- Lower half of a quadcopter's bumper cage. It hangs on the motor pods and carries the upper half.
- Datum: floor under the craft's centre; z up, nose -y. Sizes in mm.
- Pods: (±44, ±41.2), 11 across, with a lip above z 17.9. Arms join them from the fuselage side. Two barbs on each pod, at -1° and 77° from ±x toward ±y, stand 0.8 proud, flat tops at z 16.4.
- Propellers: 76 across, centred near (±45, ±41), tips lowest at z 28.9.
- Upper half: sixteen posts square to the rim, 3.4 x 4.4, feet at z 24.3, at (±89, ±19), (±86.3, ±58.0), (±54.9, ±85.9), (±24, ±87). Each has a pocket 2.8 wide and 1.65 deep, with an inward window whose sill is 7.25 up. At (±54.9, -85.9) the outer 0.9 of the post belongs to a gas sensor's flat seat, 12.4 wide and centred 1.5 further toward the side, which reaches down to z 21.05, past this part.
- A battery 27 wide, top at z 23.3, leaves to the rear.
- Bumps of 0.06 J. Must come off pods by hand. 20 a year.

Clips, stays, rail and claws in one piece would need a complicated mould, and 20 a year don't pay for one. It is sintered in PA12, which is tough enough to flex.

Each pod gets a C-shaped clip, 1 mm thick, that wraps 248° and opens toward the arm. It is pushed up from below until its windows drop over the barbs. Two small wings spread it for removal.

From each clip two stays rise under the propeller to a 2.3 x 1.6 mm rail, joined by a curved brace. The rail's top is at z 24.3, over 4 mm below the blades' tips. It is left open at the rear, as its underside at z 22.7 would foul the battery.

Sixteen claws enter the posts. Each is 2.4 mm wide and tapers from 0.95 to 0.8 mm, and springs 0.5 mm over the sill. The strain is about 1.5 x 0.9 x 0.5 / 7.5² = 1.2%. A gap of 0.25 mm above the sill lets every claw drop in.

The part in CadQuery (millimetres):

```python
"""Lower guard."""

import math
import cadquery as cq

UP = (True, True, False)
PLAY = 0.2  # a side, between sintered pieces
THIN = 0.8  # least sintered wall
POD_X, POD_Y = 44, 41.2
POD_D = 11
POD_TOP = 18.7
POD_LIP_H = 0.8
BEND_X, BEND_Y = 45, 43  # centre of the rails' corners
RAIL_H = 1.6
LOWER_R, LOWER_Z, LOWER_W = 40, 23.5, 2.3
POST_R, POST_W, POST_T, POST_CORNER = 44, 4.4, 3.4, 1
SIDE_POST_Y, END_POST_X, CORNER_POSTS = 19, 24, (20, 77)
POST_Z = LOWER_Z + RAIL_H / 2
POCKET_IN = -0.9
CLAW_W, CLAW_T, CLAW_H, CLAW_HEAD, CLAW_CATCH, CLAW_PLAY = 2.4, 0.95, 7.5, 1.7, 0.5, 0.15  # a spring claw hooks square over the window's sill
CURB_H = 1.2  # keeps the post's foot under the claw
SEAT_T = 0.9
CLIP_ANGLE, CLIP_WRAP, CLIP_T, CLIP_Z, CLIP_TOP = 38, 124, 1, 7, POD_TOP - POD_LIP_H - 0.3
WINDOW_Z = 13.6
WINDOW_TOP = 16.4
WINDOW_W = 6.4
WING_L, WING_Z = 3.4, 11
STAY_SPREAD, STAY_W, STAY_H, STAY_Z, BRACE_R, BRACE_Z = 39, 2.3, 2.6, 10.8, 18.6, 13.3
TAPE_T = 1
SENSOR_W = 12.7
SENSOR_L = 15.5
FRONT_SENSOR_Z = 28.8
FRONT_SENSOR_SHIFT = 1.5


def polar(radius, angle, centre=(0, 0), z=0):
    return cq.Vector(centre[0] + radius * math.cos(math.radians(angle)), centre[1] + radius * math.sin(math.radians(angle)), z)


def upright(spot, angle):
    """A level workplane at spot, with x pointing along the angle."""
    return cq.Workplane(cq.Plane(spot, polar(1, angle), cq.Vector(0, 0, 1)))


def bar_section(start, way, width, height):
    """A rounded section at start, square to a way that isn't upright."""
    radius = 0.3 * min(width, height)
    outline = cq.Workplane("XY").rect(width - 2 * radius, height - 2 * radius).offset2D(radius).val()
    return outline.moved(cq.Location(cq.Plane(start, cq.Vector(0, 0, 1).cross(way), way)))


def bar(start, end, width, height):
    """A straight rib."""
    way = end - start
    return cq.Solid.extrudeLinear(bar_section(start, way, width, height), [], way)


def post_places():
    """The posts of one quarter, each with x pointing out of the guard."""
    centre, up = (BEND_X, BEND_Y), cq.Vector(0, 0, 1)
    return [cq.Location(cq.Vector(BEND_X + POST_R, SIDE_POST_Y, POST_Z)), *[cq.Location(polar(POST_R, angle, centre, POST_Z), up, angle) for angle in CORNER_POSTS],
            cq.Location(cq.Vector(END_POST_X, BEND_Y + POST_R, POST_Z), up, 90)]


def rail_path(radius, z, start_y):
    """A quarter of a rail, from the side round the corner to the end post."""
    middle = polar(radius, 45, (BEND_X, BEND_Y))
    return (
        cq.Workplane("XY", origin=(0, 0, z))
        .moveTo(BEND_X + radius, start_y)
        .lineTo(BEND_X + radius, BEND_Y)
        .threePointArc((middle.x, middle.y), (BEND_X, BEND_Y + radius))
        .lineTo(END_POST_X - 1.5, BEND_Y + radius)
        .wire()
        .val()
    )


def claw():
    """A tapered spring claw, pointed both ways so that it finds its post."""
    face, barb, top = POCKET_IN + CLAW_PLAY, POCKET_IN - CLAW_CATCH, CLAW_H + CLAW_HEAD
    half = [(CLAW_W / 2, 0), (CLAW_W / 2, CLAW_H + 0.5), (0.5, top)]
    front = cq.Workplane("YZ").polyline([*half, *[(-y, z) for y, z in reversed(half)]]).close().extrude(POST_T, both=True)
    return (
        cq.Workplane("XZ")
        .polyline([(face, 0), (face + CLAW_T + 0.2, 0), (face + CLAW_T, 0.4), (face + THIN, CLAW_H), (face + THIN, top), (face + 0.2, top), (barb, CLAW_H + 0.3), (barb, CLAW_H), (face, CLAW_H)])
        .close()
        .extrude(CLAW_W / 2, both=True)
        .intersect(front)
    )


def front_sensor_place(sx):
    """A front sensor on the flat of a corner post, with its wire holes at the top."""
    angle = CORNER_POSTS[1]
    spot = polar(POST_R + POST_T / 2 + TAPE_T, angle, (BEND_X, BEND_Y), FRONT_SENSOR_Z) + polar(FRONT_SENSOR_SHIFT, angle - 90)
    return (
        cq.Location(cq.Vector(sx * spot.x, -spot.y, spot.z))
        * cq.Location(cq.Vector(0, 0, 0), cq.Vector(0, 0, 1), sx * (90 - angle))
        * cq.Location(cq.Vector(0, 0, 0), cq.Vector(1, 0, 0), 90)
    )


pod, bore = (POD_X, POD_Y), POD_D / 2 + PLAY
stays = (CLIP_ANGLE - STAY_SPREAD, CLIP_ANGLE + STAY_SPREAD)
rail_ends = (cq.Vector(BEND_X + LOWER_R - 0.5, POD_Y - 1.5, LOWER_Z), polar(LOWER_R - 0.5, stays[1] + 1, (BEND_X, BEND_Y), LOWER_Z))

mouth = (
    cq.Workplane("XY", origin=(*pod, CLIP_Z))
    .polyline([(0, 0), *[polar(15, CLIP_ANGLE + angle) for angle in (CLIP_WRAP, 180, -CLIP_WRAP)]])
    .close()
    .extrude(CLIP_TOP - CLIP_Z)
)
part = cq.Workplane("XY", origin=(*pod, CLIP_Z)).circle(bore + CLIP_T).extrude(CLIP_TOP - CLIP_Z).cut(mouth)
for side in (-1, 1):  # wings to spread the clip by
    angle = CLIP_ANGLE + side * (CLIP_WRAP - 8)
    part = part.union(upright(polar(bore + WING_L / 2 + 0.5, angle, pod, WING_Z), angle).box(WING_L + 1, CLIP_T + 0.1, CLIP_TOP - WING_Z, centered=UP))
for angle, end in zip(stays, rail_ends):
    way = polar(1, angle)
    stay = cq.Solid.makeLoft(
        [bar_section(polar(bore, angle, pod, STAY_Z), way, STAY_W, STAY_H), bar_section(polar(BRACE_R, angle, pod, BRACE_Z), way, STAY_W, STAY_H + 0.4),
         bar_section(end, way, STAY_W, RAIL_H - 0.2)],
        True,
    )
    part = part.union(stay)
part = part.union(bar(polar(bore, CLIP_ANGLE, pod, STAY_Z), polar(BRACE_R, CLIP_ANGLE, pod, BRACE_Z), STAY_W - 0.6, STAY_H - 0.8))
brace = cq.Solid.revolve(
    bar_section(polar(BRACE_R, stays[0], pod, BRACE_Z), polar(1, stays[0] + 90), STAY_W - 0.6, STAY_H - 0.5),
    [], 2 * STAY_SPREAD, cq.Vector(*pod, 0), cq.Vector(*pod, 1),
)
part = part.union(brace)
part = part.cut(cq.Workplane("XY", origin=(*pod, CLIP_Z)).circle(bore).extrude(CLIP_TOP - CLIP_Z))
part = part.cut(cq.Solid.makeCone(bore, bore + 0.3, 0.3, cq.Vector(*pod, CLIP_TOP - 0.3), cq.Vector(0, 0, 1)))
for angle in stays:  # windows for the pod's barbs
    part = part.cut(upright(polar(bore, angle, pod, WINDOW_Z), angle).box(4, WINDOW_W, WINDOW_TOP - WINDOW_Z, centered=UP))
rail_section = bar_section(cq.Vector(BEND_X + LOWER_R, 0, LOWER_Z), cq.Vector(0, 1, 0), LOWER_W, RAIL_H)
part = part.union(cq.Solid.sweep(rail_section, [], rail_path(LOWER_R, LOWER_Z, 0)))

reach = POST_R - LOWER_R
edge = -POST_T / 2 - CLAW_PLAY
curb = (
    cq.Workplane("XZ")
    .polyline([(edge, 0), (edge, CURB_H / 2), (edge - 0.4, CURB_H), (edge - 1, CURB_H), (edge - 1.6, 0)])
    .close()
    .extrude(CLAW_W / 2, both=True)
)
for k, place in enumerate(post_places()):
    web = (
        cq.Workplane("XY", origin=(0, 0, -RAIL_H - 0.1))
        .polyline([(-reach - 0.6, -POST_W / 2 - 1.4), (0, -POST_W / 2), (0, POST_W / 2), (-reach - 0.6, POST_W / 2 + 1.4 * (k < 3))])
        .close()
        .extrude(RAIL_H + 0.1)
    )
    lug = (
        cq.Workplane("XY", origin=(0, 0, -RAIL_H - 0.1))
        .rect(POST_T, POST_W)
        .extrude(RAIL_H + 0.1)
        .edges("|Z")
        .fillet(POST_CORNER)
        .union(web)
    )
    for piece in (lug, claw(), curb):
        part = part.union(cq.Workplane(obj=piece.val().moved(place)))

part = part.mirror("XZ", (0, 0, 0), union=True).mirror("YZ", (0, 0, 0), union=True)
part = part.union(bar(cq.Vector(-END_POST_X + 1.5, -BEND_Y - LOWER_R, LOWER_Z), cq.Vector(END_POST_X - 1.5, -BEND_Y - LOWER_R, LOWER_Z), LOWER_W, RAIL_H))
seat = cq.Workplane("XY", origin=(0, 0, -TAPE_T - SEAT_T - PLAY)).box(SENSOR_W, SENSOR_L, POST_T, centered=UP)
for sx in (-1, 1):  # two lugs stand back behind the sensors' seats
    part = part.cut(cq.Workplane(obj=seat.val().moved(front_sensor_place(sx))))

result = part
```
